A sliding load rod with its fittings weighs 3.85 N, and with a 2 N trim ring and this weight it must come to exactly 10 N. The weight slips over the 12 mm rod and lies on a flat seat of 51 x 28 mm, under the trim ring and up to four further rings, all 72 mm across. The next rod is 100 mm away, and 18 mm of the rod's height is left for this piece. Technicians handle it with wet fingers; 120 a year, four to a machine.

What is missing is 10 - 3.85 - 2 = 4.15 N. A ring of the stack's own 72 mm diameter keeps the pile even and leaves 28 mm to the next one. In brass it needs to be only 12.6 mm high: 3,949 mm² × 12.6 mm at 8.5 g/cm³ is 0.42 kg. Brass also doesn't rust and turns quickly.

The 12.5 mm bore slides over the rod with 0.5 mm of play. All edges are broken by 0.5 mm for the fingers.

Rods and fittings vary a little, so the weight is the piece that makes up the difference. It is weighed with its own rod and trim ring, and the second face is turned until the set reads 10 N. A cut of 0.1 mm takes off about 0.03 N.

The four of a machine look alike. If two are swapped, each set is off 10 N by the difference between the two weights. So the rim carries its set's number, from 1 to 4, as a row of dots 2 mm across and 0.5 mm deep; the model shows the fourth. They are milled and deburred before weighing, and read the same whichever way up the weight lies. Figures 5 mm high would fill the rim of the trim ring, which is 6.1 mm high and flat over only 5.1 mm. The designers of the rod's seat and the trim ring are asked for the same dots, 4.4 mm apart, in the seat's front edge and the ring's rim.

The model, in FreeCAD:

```python
"""Tare weight."""

import FreeCAD as App
import Part
from FreeCAD import Vector

LEAD_IN = 0.5
WEIGHT_D, WEIGHT_BORE, TARE_H = 72, 12.5, 12.6  # tare and trim weight (2 N) make the bare rod's 3.85 N up to 10 N
SET_NUMBER, DOT_D, DOT_DEEP, DOT_STEP = 4, 2, 0.5, 7  # sets 1 to 4 have as many dots in the rim, 7 degrees apart; drawn for set 4


def turned(*outline):
    """A half section of (radius, z) points, revolved about z."""
    points = [Vector(x, 0, z) for x, z in outline]
    section = Part.Face(Part.makePolygon(points + points[:1]))
    return section.revolve(Vector(0, 0, 0), Vector(0, 0, 1), 360)


def ring(d, bore, height, edge=LEAD_IN):
    """The half section of a ring with broken edges."""
    r, b = d / 2, bore / 2
    return [(b + edge, 0), (r - edge, 0), (r, edge), (r, height - edge), (r - edge, height), (b + edge, height), (b, height - edge), (b, edge)]


TARE_SECTION = ring(WEIGHT_D, WEIGHT_BORE, TARE_H)

weight = turned(*TARE_SECTION)
dot = Part.makeCylinder(DOT_D / 2, 2 * DOT_DEEP, Vector(WEIGHT_D / 2 - DOT_DEEP, 0, TARE_H / 2), Vector(1, 0, 0))  # half its length lies in the rim
for i in range(SET_NUMBER):
    weight = weight.cut(dot.rotated(Vector(0, 0, 0), Vector(0, 0, 1), (i + 1) * DOT_STEP))

result = weight
Part.show(result)
```
